On a dancing robot's hip, a round joint housing stands on a narrower foot, and the step between them is open to view and to knocks. This part fairs that corner on the upper side.

- Datum: the foot's flat flank, 34 mm from the housing's axis. Distances run along the foot from that axis.
- The housing is 98 mm in diameter and 64 long, and blends into the foot with a 20 mm radius. The foot ends at 52.5 mm. At 53 mm stands a round plate on the pelvis, 106 mm in diameter, which stays still while housing and foot turn in front of it.
- The flank has two M3 threads, through a wall of about 4 mm, at 45.5 mm, 9 mm to each side of the housing's middle.
- It should look smooth from outside and come off with a hex key.
- It carries no load but hands and bumps, on dry stages at 0 to 35 °C.
- 600 a year.

It is a small hump that has to fit a cylinder and a flat at once and survive bumps. PC-ABS is tough enough, and 600 a year in one shape pays for a simple mould. It is moulded in colour, so scratches don't show a paint edge.

The hump is 46 mm wide and rises 20 mm above the flank. It runs from about 9 to 52 mm, so it stops just short of the foot's end and passes the pelvis's plate with 1 mm to spare. Its underside is cut to the housing's outline, so it sits astride the curve and can't turn on its screws. The hollow starts at about 11 mm, 2 mm behind the front edge, so that the whole edge comes down on the housing. If it ran out through that edge, the middle 24 mm would stand about 0.9 mm off the housing as an open slit.

The wall is 2 mm. The sides have 1.5° of draft and the end face 2°, so it leaves the mould along the screws' direction. Two bosses reach down to the flank, with wells in which the M3 button heads disappear over a 2 mm floor.

The model, in CadQuery:

```python
"""Hip cover."""

import math
import cadquery as cq

CLEARANCE = {2: 2.4, 2.5: 2.9, 3: 3.4, 4: 4.5, 5: 5.5, 6: 6.6}
HIP_D = 98
FOOT_WIDTH, BARREL_LENGTH, FOOT_FILLET = 68, 64, 20
HIP_COVER_SCREWS = [(45.5, y) for y in (-9, 9)]
WELL_FLOOR, END_DRAFT = 2, 2
HIP_COVER = [(6, 20, 16.5), (20, 22, 19), (36, 23, 20), (52, 23, 19)]  # x, half width, height
FULLNESS = 4  # of the sections: 2 an ellipse, 6 nearly square
WALL, END_EDGE = 2, 5


def section(x, half, height, mid, slope):
    """The outline across X at x: a half section above mid, which leans in from mid by slope, the draft."""
    high = height - mid
    lean = min(slope * high, 0.6 * half)
    fine = []
    for k in range(401):
        t = k * math.pi / 400
        rise = math.sin(t) ** (2 / FULLNESS) if 0 < k < 400 else 0
        across = math.copysign(abs(math.cos(t)) ** (2 / FULLNESS), math.cos(t))
        fine.append(cq.Vector(x, (half - lean * rise) * across, mid + high * rise))
    run = [0]
    for a, b in zip(fine, fine[1:]):
        run.append(run[-1] + (b - a).Length)
    points = [fine[0]]
    for k in range(1, 12):
        s = run[-1] * k / 12
        i = sum(r <= s for r in run) - 1
        points.append(fine[i] + (fine[i + 1] - fine[i]) * ((s - run[i]) / (run[i + 1] - run[i])))
    points.append(fine[-1])
    ways = [cq.Vector(0, -lean, way * high).normalized() * (run[-1] / 12) for way in (1, -1)]
    arch = cq.Edge.makeSpline(points, tangents=ways, parameters=list(range(13)), scale=False)
    base = cq.Edge.makeLine(cq.Vector(x, -half, mid), cq.Vector(x, half, mid))
    return cq.Wire.assembleEdges([arch, base])


def rounded(row, depth):
    """Rows that close the far end over depth, flat with an edge of that radius."""
    x, half, height = row
    out = []
    for f in (1, 0.99, 0.97, 0.93, 0.87, 0.8, 0.7, 0.6, 0.5, 0.4, 0.3, 0.2, 0.12):
        edge = depth * (1 - f)
        out.append((x - depth * (1 - math.sqrt(1 - f * f)), half - edge, height - edge))
    return out


def even(rows, count=20):
    """Rows at even steps, on curves that pass through the given ones and never overshoot them: a loft through uneven sections bulges."""
    steps = [math.hypot(b[0] - a[0], max(abs(b[1] - a[1]), abs(b[2] - a[2]))) for a, b in zip(rows, rows[1:])]
    rates = [[(v - u) / h for u, v in zip(a, b)] for a, b, h in zip(rows, rows[1:], steps)]
    slopes = [rates[0], *([2 * p * q / (p + q) if p * q > 0 else 0 for p, q in zip(a, b)] for a, b in zip(rates, rates[1:])), rates[-1]]
    out = []
    for i in range(count):
        s, k = i * sum(steps) / (count - 1), 0
        while k < len(steps) - 1 and s > steps[k]:
            s, k = s - steps[k], k + 1
        t, h = s / steps[k], steps[k]
        out.append(tuple(
            (1 + 2 * t) * (1 - t) ** 2 * a + t * (1 - t) ** 2 * h * p + t * t * (3 - 2 * t) * b + t * t * (t - 1) * h * q
            for a, b, p, q in zip(rows[k], rows[k + 1], slopes[k], slopes[k + 1])
        ))
    return out


def body(rows, wall=0.0, draft=1.5):
    """A smooth half solid along X through rows (x, half width, height).
    With wall: the room inside, which runs 1 past the open end and 1 below the rim."""
    first, last = rows[0][0], rows[-1][0]
    past = 1 if wall else 0
    inner = []
    for k, (x, *sizes) in enumerate(rows):
        a, b = rows[max(k - 1, 0)], rows[min(k + 1, len(rows) - 1)]
        inner.append((x, *(v - wall * math.hypot(1, (b[i] - a[i]) / (b[0] - a[0])) for i, v in enumerate(sizes, 1))))
    start = (inner[0][0] - past, *inner[0][1:])
    end = (inner[-1][0] - wall, *inner[-1][1:])
    rows = even([start, *inner[1:-1], *rounded(end, END_EDGE - wall)])

    wires = []
    for k, (x, half, height) in enumerate(rows):
        a, b = rows[max(k - 1, 0)], rows[min(k + 1, len(rows) - 1)]
        steep = min(math.hypot(1, abs(b[1] - a[1]) / (b[0] - a[0])), 4)
        tilt = END_DRAFT * (first + last - 2 * x) / (last - first)
        wire = section(x, half, height, -past, math.tan(math.radians(draft)) * steep)
        wires.append(wire.rotate(cq.Vector(x, 0, 0), cq.Vector(x, 1, 0), tilt))
    return cq.Workplane(obj=cq.Solid.makeLoft(wires))


def taper(x, y, z, radius, height=120, draft=1):
    """A round body with draft that widens upward from (x, y, z)."""
    top = radius + height * math.tan(math.radians(draft))
    return cq.Workplane(obj=cq.Solid.makeCone(radius, top, height, cq.Vector(x, y, z), cq.Vector(0, 0, 1)))


def screw_well(x, y, radius, hole=CLEARANCE[3]):
    """The well for a screw that holds the cover on the link under it."""
    shank = cq.Workplane("XY", origin=(x, y, 0)).circle(hole / 2).extrude(WELL_FLOOR)
    return taper(x, y, WELL_FLOOR, radius).union(shank)


def trim(x, lean=3):
    """All that lies before x, behind a face that leans inward."""
    return (
        cq.Workplane("XY")
        .box(200, 400, 300, centered=(False, True, False))
        .translate((-200, 0, -20))
        .rotate((0, 0, 0), (0, 1, 0), lean)
        .translate((x, 0, 0))
    )


def barrel_saddle():
    """The barrel where it stands above the flank of its foot, which is z = 0."""
    r, depth = HIP_D / 2, FOOT_WIDTH / 2
    reach = math.sqrt((r + FOOT_FILLET) ** 2 - (depth + FOOT_FILLET) ** 2)
    a = math.atan2(reach, depth + FOOT_FILLET)
    return (
        cq.Workplane("XZ")
        .moveTo(0, 0)
        .lineTo(0, r - depth)
        .threePointArc(
            (r * math.sin(a / 2), r * math.cos(a / 2) - depth),
            (r * math.sin(a), r * math.cos(a) - depth),
        )
        .threePointArc(
            (reach - FOOT_FILLET * math.sin(a / 2), FOOT_FILLET * (1 - math.cos(a / 2))),
            (reach, 0),
        )
        .close()
        .extrude(BARREL_LENGTH / 2, both=True)
    )


# A hump that sits astride the barrel and the flank of its foot
hollow = body(HIP_COVER, WALL)
for x, y in HIP_COVER_SCREWS:
    hollow = hollow.cut(taper(x, y, 0, 3.2 + 1.8))
hollow = hollow.cut(trim(HIP_COVER[0][0] + 4))  # the hollow starts behind the front edge, which comes down on the housing

part = body(HIP_COVER).cut(hollow)
for x, y in HIP_COVER_SCREWS:
    part = part.cut(screw_well(x, y, 3.2))
part = part.cut(trim(HIP_COVER[0][0] + 2)).cut(barrel_saddle())

result = part
```
